A satellite receiver of 36 g stands on a thin mast above a seed drone, and this piece ends the mast, a 7.938 mm tube, at both top and bottom. The bottom one stands on a 3 mm bracket with a 4.5 mm hole for an M4 screw from below, and the top one takes the receiver's own M4 stud, 7 mm long; one item is wanted for both places, 80 a year. It must hold the mast square through vibration, rain and knocks in handling.

Both neighbours offer an M4 thread on the centre line, so one turned piece with a tapped foot and a bored mouth serves either way up. The thread is 9 mm deep. It takes the whole 7 mm stud, and an 8 mm screw through the bracket still finds 5 mm.

The mouth is bored 8.2 mm wide and 12 mm deep. That leaves 0.13 mm all round for adhesive, and a depth of one and a half diameters holds the tube straight. With a height of 28 mm, about 4 mm of solid metal stays between the bore and the tapping drill's point, so glue can't reach the thread.

The foot is 15 mm wide to stand steadily on the bracket, and tapers to 12 mm round the mast to save weight. 6061 is light and threads well, and anodising protects it outdoors.

CAD program (build123d, mm):

```python
"""Mast socket."""

import math
from build123d import *

def tan(degrees):
    return math.tan(math.radians(degrees))


FLIP = Rot(180, 0, 0)
PITCH = {3: 0.5, 4: 0.7, 5: 0.8}
MAST_SOCKET_H = 28
MAST_SOCKET_D = 15
MAST_DEPTH = 12


def half_section(points):
    return Face(Wire.make_polygon([(r, 0, z) for r, z in points]))


def tapped(d, depth):
    """The room of a blind thread that runs down from z = 0, with its drilled end."""
    core, bottom = (d - PITCH[d]) / 2, depth + 3 * PITCH[d]
    return Solid.revolve(half_section([(0, 0), (d / 2, 0), (d / 2, -depth), (core, -depth), (core, -bottom), (0, -bottom - core * tan(20))]), 360, Axis.Z)


MAST_SOCKET_PROFILE = [(MAST_SOCKET_D / 2, 0), (MAST_SOCKET_D / 2, 8), (6, 18), (6, MAST_SOCKET_H - 0.5), (5.5, MAST_SOCKET_H)]
MAST_BORE, MAST_TAP = 8.2, 9

with BuildPart() as socket:
    revolve(half_section([(0, 0), *MAST_SOCKET_PROFILE, (0, MAST_SOCKET_H)]), Axis.Z)
    with Locations((0, 0, MAST_SOCKET_H)):
        Hole(MAST_BORE / 2, MAST_DEPTH)
    with Locations(FLIP):
        add(tapped(4, MAST_TAP), mode=Mode.SUBTRACT)

result = socket.part
```
